The large central gear of a lift turns on a thin ball bearing round a fixed, hollow hub. Something must hold the bearing's inner ring down on the hub's shoulder.

- Hub: bore 90, bearing seat 110. Its end lies 0.2 below the bearing's upper face.
- Inner ring: 110 to 119.6 diameter. The outer ring, which turns, starts at 120.1.
- Four M4 threads in the hub's end, on a 100 circle. Threaded studs of 7 mm hexagon spacers go into them and carry a camera tower of about 1 kg on top of this part.
- A camera looks down through the hub from 24 mm above the bearing's face; keep 80 mm clear in the middle.
- The gear weighs about 3 kg and has straight teeth, so there is little endwise force.
- Indoors, dry. 300 a year.

With straight teeth the ring has only to stay put, so a flat washer is enough: 3 mm S235, laser-cut, tumbled and zinc-plated.

The outside diameter decides whether it works. At 118 it covers nearly all of the inner ring's face and stays 1 mm a side away from the outer ring, which turns.

The four spacers of the camera tower clamp it, so it needs no screws of its own, only 4.5 mm holes on the 100 circle. Because the hub's end lies 0.2 lower than the ring, the plate bears on the ring first and the clamping force goes there. The studs are only 5 mm inside the ring's bore, so 3 mm of steel holds it firmly.

The bore is 86, which leaves the camera's 80 mm free.

CAD program (build123d, mm):

```python
"""Bearing retainer."""

import math
from build123d import *

HUB_BORE = 90
TOWER_PCD = 100
RETAINER_D, RETAINER_T = 118, 3
CLEAR = {3: 3.4, 4: 4.5, 5: 5.5, 6: 6.6, 8: 9, 10: 11}
CUT = Mode.SUBTRACT


def polar(r, angle):
    return r * math.cos(math.radians(angle)), r * math.sin(math.radians(angle))


def ring(pcd, count, start=0):
    return [polar(pcd / 2, start + 360 * k / count) for k in range(count)]


def holes(points, d):
    return [Face(Wire.make_circle(d / 2, Plane((*p, 0)))) for p in points]


TOWER_HOLES = ring(TOWER_PCD, 4, 45)

with BuildPart() as retainer:
    with BuildSketch():
        Circle(RETAINER_D / 2)
        Circle(HUB_BORE / 2 - 2, mode=CUT)
        add(holes(TOWER_HOLES, CLEAR[4]), mode=CUT)
    extrude(amount=RETAINER_T)

result = retainer.part
```
